Design the upper loading level of a hospital robot's cabinet.

- It lies on two level side ledges, each 22 mm wide; the cabinet walls above them are 470 mm apart.
- Screw heads stand 4.3 mm out of both walls at other heights, and the part must pass them.
- The back wall is 650 mm behind the front frame at this height.
- From 594 mm ahead of the back wall, the side walls turn in by 30°, to 420 mm apart at the front frame.
- Staff take it out without tools for washing, through a doorway 414 mm wide and 541 mm high.
- It carries 50 kg of trays and boxes, spread out.
- The robot brakes at up to 2.1 m/s²; goods must not slide off forward or backward.
- Wiped with disinfectant.
- 200 a year.

A loose sheet on two ledges is the easiest thing to wash, so the shelf has no fixings. It is laser cut from 2 mm 304 and bent up at front and back. Sharp edges and square corners can cut the hands that lift it out at every wash, so the four upper corners of the flanges are rounded to 5 mm, and the blank is deburred on all edges before it is bent.

At 464 mm it leaves 3 mm at each wall and lies 19 mm onto each ledge. It is wider than the doorway, so it comes out tilted: at 35° it measures 464 × cos 35° + 22 × sin 35° = 393 mm across. Tilting also takes it past the screw heads.

Fifty kilograms would bend a plain 2 mm sheet by about 8 mm over this span. The two flanges, 22 mm high overall, run from ledge to ledge and act as beams along the edges; between them the middle of the sheet still sags by about 3 mm. They also stop goods from sliding off. The depth is 570 mm: with 4 mm left at the back wall, the shelf ends 20 mm short of where the side walls turn in. Friction keeps the shelf itself in place: at 2.1 m/s² it needs a coefficient of 0.22, which is to be tried with wet ledges. If it slips, the back wall stops it after 4 mm, and the side walls after about 25 mm forward.

The model, in CadQuery:

```python
"""Shelf, drawn in its place in the robot: x points forward, y to the left, z up.

The origin lies on the floor, midway between the side walls and 269 mm ahead of the back wall; the ledges are at z = 592.
"""

import cadquery as cq

TUBE = 25
FRAME_Y = 250.5
FRAME_IN = FRAME_Y - TUBE / 2
PACKER_T = 2
LINER_Y = FRAME_IN - PACKER_T
SHELF_LEVELS, SHELF_X, SHELF_T = (470, 570, 670), (-265, 305), 2
SHELF_SCREW_Z = SHELF_LEVELS[1]

SHELF_Z, SHELF_Y = SHELF_SCREW_Z + 22, LINER_Y - 4  # it tilts out past the screws' heads

back, front = SHELF_X
middle = (back + front) / 2

inside = (
    cq.Workplane("XY", origin=(middle, 0, SHELF_Z + SHELF_T))
    .box(front - back - 2 * SHELF_T, 2 * SHELF_Y, 22, centered=(True, True, False))
    .edges("|Y and <Z")
    .fillet(SHELF_T)
)

# all edges are deburred; they are drawn square
shelf = (
    cq.Workplane("XY", origin=(middle, 0, SHELF_Z))
    .box(front - back, 2 * SHELF_Y, 22, centered=(True, True, False))
    .edges("|Y and <Z")
    .fillet(2 * SHELF_T)
    .cut(inside)
    .edges("|X and >Z")
    .fillet(5)  # upper corners of the flanges, for the hands that lift it out
)

result = shelf
```
